Please design the link between a chassis post and the upper frame that carries the scissor lift. There are four such places on a machine, 800 a year.

The post is a 50 mm square tube, 3 mm thick; its flat top is the height datum. The upper frame's side member is a 40 × 40 × 3 mm tube running fore and aft. It does not stand on the post but passes beside it: its inner face is in line with the post's outer face, and its underside is 27 mm above the post's top.

The worst load comes with 300 kg at the end of the platform, over one side. One link then carries 5.5 kN downward. Spread it along the thin side member rather than at one spot. There is no motion. The place is wet and muddy, and paint is the usual protection.

The side member misses the post, so the link has to sit on the post and offer a tall, long face to the member beside it. A short length of 50 × 50 × 3 mm S235 tube, laid fore and aft, does both. It stands on the post's top, and the upper 23 mm of its side lies against the member.

Its length is 200 mm on the centreline. Both ends are mitred at 30 degrees, so the top is 229 mm long and the underside 171 mm. The load enters along the upper part, where the long seams spread 5.5 kN over more than 200 mm of a 3 mm wall. The underside only has to meet a 50 mm post, so the mitre removes steel that would carry little.

Saw cuts are the only machining, and the tube is the post's own stock size.

CAD program (CadQuery, mm):

```python
"""Saddle. It lies along x with its top toward +y; the origin is the tube's middle, 25 mm above the post's top."""

import math
import cadquery as cq

POST = (50, 50, 3)
CORNER = 1.5  # a tube's outside corner radius, in walls
SADDLE_L = 200
SADDLE_MITRE = 30


def square_tube(section, length):
    """A square or flat tube, along x."""
    w, h, wall = section
    outside = cq.Workplane("XY").box(length, w, h).edges("|X").fillet(CORNER * wall)
    bore = (
        cq.Workplane("XY")
        .box(length, w - 2 * wall, h - 2 * wall)
        .edges("|X")
        .fillet((CORNER - 1) * wall)
    )
    return outside.cut(bore)


section = POST
length = SADDLE_L
mitre = SADDLE_MITRE

# the mitred outline, seen along z, reaches past the tube above and below
reach = section[0]
lean = reach * math.tan(math.radians(mitre))
outline = (
    cq.Workplane("XY")
    .polyline(
        [
            (-length / 2 + lean, -reach),
            (length / 2 - lean, -reach),
            (length / 2 + lean, reach),
            (-length / 2 - lean, reach),
        ]
    )
    .close()
    .extrude(section[1], both=True)
)

result = square_tube(section, length + 2 * section[0]).intersect(outline)
```
